A welded eight-sided frame carries a 100 kg spacecraft on the ground, and this beam forms each of its four shorter sides. Measured from the frame's centre, its centre line lies 515 mm out. The longer sides on both ends lie 485 mm out, turned 45° to it, and are 60 mm wide and 80 mm high with flush tops. A pad on its top, about 25 mm from the middle, carries the craft's rim at 480 mm radius and may press down with 330 N. Two of the four also carry a trunnion's plate on the outer face. The frame's four legs stand under the longer sides only, one to each: along the centre lines, one leg is 20 mm from one end of this beam, and the next is 467 mm from the other end. Indoor use; four a year.

The joint faces must match the longer sides, so I use the same 60 × 80 mm outline and cut each end at 22.5°, half the corner angle. On the centre line the length is 2 × (485 / sin 45° − 515) = 342 mm.

Strength hardly matters. Only one end has a leg close by, so I take the span from leg to leg, 755 mm in a straight line, as simply supported. The pad lies 200 mm along it from the nearer leg, and 330 N × 200 × 555 / 755 gives 49 N m. With a 2 mm wall and rounded corners the section modulus is about 12,400 mm³, so the stress is 4 MPa. The closed box also resists the twist from this load, which acts 35 mm inside the centre line. An open channel would be much softer there.

S235 box section welds readily and is bought ready-made. Two saw cuts finish the piece. It has no holes, because everything that it carries is welded on.

The model, in FreeCAD:

```python
"""Short beam. The origin is the middle of the beam, not of the frame; x runs along it, -y points out of the frame, and z is up."""

import math
import FreeCAD as App
import Part
from FreeCAD import Vector


def sin(degrees):
    return math.sin(math.radians(degrees))


def cos(degrees):
    return math.cos(math.radians(degrees))


LONG_REACH = 515
SHORT_REACH = 545
BEAM_W, BEAM_H, BEAM_WALL, BEAM_R, BEAM_MITRE = 60, 80, 2, 4, 22.5
SHORT_BEAM = 2 * ((LONG_REACH - BEAM_W / 2) / sin(45) - (SHORT_REACH - BEAM_W / 2))
length = SHORT_BEAM


def rounded_bar(width, height, radius):
    """A bar along x, centred on the origin, with its long edges rounded."""
    bar = Part.makeBox(2 * length, width, height, Vector(-length, -width / 2, -height / 2))
    return bar.makeFillet(radius, [e for e in bar.Edges if e.BoundBox.XLength > length])


tube = rounded_bar(BEAM_W, BEAM_H, BEAM_R).cut(
    rounded_bar(BEAM_W - 2 * BEAM_WALL, BEAM_H - 2 * BEAM_WALL, BEAM_R - BEAM_WALL)
)

# The mitred ends, seen from above: the beam is longest on its outer side, -y
y = BEAM_W
slant = y * sin(BEAM_MITRE) / cos(BEAM_MITRE)
outline = Part.makePolygon([
    Vector(-length / 2 - slant, -y, -BEAM_H),
    Vector(length / 2 + slant, -y, -BEAM_H),
    Vector(length / 2 - slant, y, -BEAM_H),
    Vector(-length / 2 + slant, y, -BEAM_H),
    Vector(-length / 2 - slant, -y, -BEAM_H),
])
mitre = Part.Face(outline).extrude(Vector(0, 0, 2 * BEAM_H))

result = tube.common(mitre)
Part.show(result)
```
